- Keeps a stack of two soft battery packs from sliding forward when an underwater robot hangs nose down from its tether.
- Datum: the deck's top face, at the packs' front end.
- Packs: 74 mm wide, each 16 mm thick, on a 1 mm mat. Their pouches mustn't be pinched or cut.
- Deck: 3 mm aluminium with two M3 threads, 14 mm apart across the packs, 6.8 mm ahead of them.
- Bolt ends and nuts begin 22 mm ahead of the packs.
- Load: 0.84 kg hauled at 400 N/32 kg = 12.5 m/s², so 10.5 N.
- Dry. Two a year.

The force is small, so what counts is a blunt, insulating face for the pouches. PA12 gives that, and at two a year powder printing needs no tool.

The block is 33 mm high, the mat and both packs together, so the upper pack can't slide over it. It is 26 mm wide and 12 mm long, with 1.5 mm corners. It stands 0.8 mm off the packs and so never pinches them, and ends 9 mm short of the nuts.

Two screws keep it from turning. Their heads sink in 6.2 mm bores to a seat 9 mm above the deck. An M3 x 12 then fills the deck's 3 mm of thread and doesn't stick out below. With 10.5 N at mid-height, the block levers on its front edge and pulls the two screws with 10.5 × 17/6 = 30 N in all.

The model, in build123d:

```python
"""Pack stop. Keeps two stacked packs from sliding ahead, onto the bolt ends and nuts.

z = 0 is the deck's top face. The origin lies midway between the two screws, 6.8 mm ahead of the packs' front end; x runs across the packs.
"""

from build123d import *

PACK_T = 16
MAT_T = 1  # rubber between pack and deck
STOP_W, STOP_L, STOP_PITCH, STOP_SEAT = 26, 12, 14, 9  # the block's width and length, its screws' pitch, and their seat's height above the deck; for two M3 x 12
METRIC = {3: (0.5, 3.4, 5.5, 2.5), 4: (0.7, 4.5, 7, 3), 5: (0.8, 5.5, 8.5, 4), 6: (1, 6.6, 10, 5), 8: (1.25, 9, 13, 6)}
STOP_BORES = [(-STOP_PITCH / 2, 0), (STOP_PITCH / 2, 0)]
height = MAT_T + 2 * PACK_T

with BuildPart() as block:
    with BuildSketch():
        RectangleRounded(STOP_W, STOP_L, 1.5)
    extrude(amount=height)
    with Locations(*[(*p, height) for p in STOP_BORES]):
        CounterBoreHole(METRIC[3][1] / 2, 6.2 / 2, height - STOP_SEAT)

result = block.part
```
